- Job: the middle piece of a robot's ankle, which lets the foot pitch 40° up and 50° down and roll ±25°.
- Datum: the crossing of the two axes; X forward (roll), Y left (pitch).
- Shank fork: inner faces at Y = ±12.6. It holds a fixed 10 mm pin along Y, on which this piece turns in two flanged bushes, 12 mm outside and 12 long with a 1 mm flange.
- Foot lugs: faces at X = ±17, with 1 mm bush flanges on them; lug centres at X = ±21.25. Two 8 mm pins, ground to 7.975 mm so that they run in the lugs' bushes, come in through the lugs along X. They stay fast in this piece, and their tips reach X = ±7.3.
- Room: 35 mm above and below the axes.
- Load: 8 kN upright, from two rods of 3.3 kN and 1.4 kN at the toe.
- 200 a year.

The small pins decide the material. Each 8 mm roll pin carries 4 kN and sits only 8.6 mm deep. Direct load and bending together press on the hole's edge with about 450 MPa, which is close to the yield of the best aluminium. So the cross is 42CrMo4, bought quenched and tempered, milled and then blackened.

The lugs and fork set the outside: 31.8 × 23 mm leaves 0.1 mm at each bush flange. The height is free, and 20 mm leaves 4 mm of steel above and below the 12 mm pitch bore. In the middle, 4 kN at 21.25 mm gives 85 N m. The two strips carry that at 71 MPa.

Both axes lie in one plane, so the roll pins' holes run into the pitch bore. The pins stop 1.3 mm short of the bushes there. Their holes are reamed 0.03 mm under the pins' size for a press fit. The edges along Y have a 3 mm radius.

The part in OpenSCAD (millimetres):

```openscad
// Ankle cross.

$fn = 96;

LEAD_IN = 0.3;
PRESS = 0.03;
RUN = 0.025;
PITCH_PIN = 10;
ROLL_PIN = 8;
CROSS = [31.8, 23, 20];
CORNER = 3;
eps = 0.5;

x = CROSS[0] / 2;
y = CROSS[1] / 2;
z = CROSS[2] / 2;

// A reamed hole with a lead-in, going up from the origin.
module ream(d, depth) {
    r = d / 2;
    rotate_extrude()
        polygon([
            [0, -eps],
            [r + LEAD_IN, -eps],
            [r + LEAD_IN, 0],
            [r, LEAD_IN],
            [r, depth + eps],
            [0, depth + eps]
        ]);
}

module blank() {
    rotate([90, 0, 0])
        linear_extrude(2 * y, center = true)
            offset(r = CORNER)
                square([2 * (x - CORNER), 2 * (z - CORNER)], center = true);
}

difference() {
    blank();

    translate([0, y, 0])
        rotate([90, 0, 0])
            ream(PITCH_PIN + 2, 2 * y);

    for (way = [1, -1])
        translate([way * x, 0, 0])
            rotate([0, -way * 90, 0])
                ream(ROLL_PIN - RUN - PRESS, x - 4);
}
```
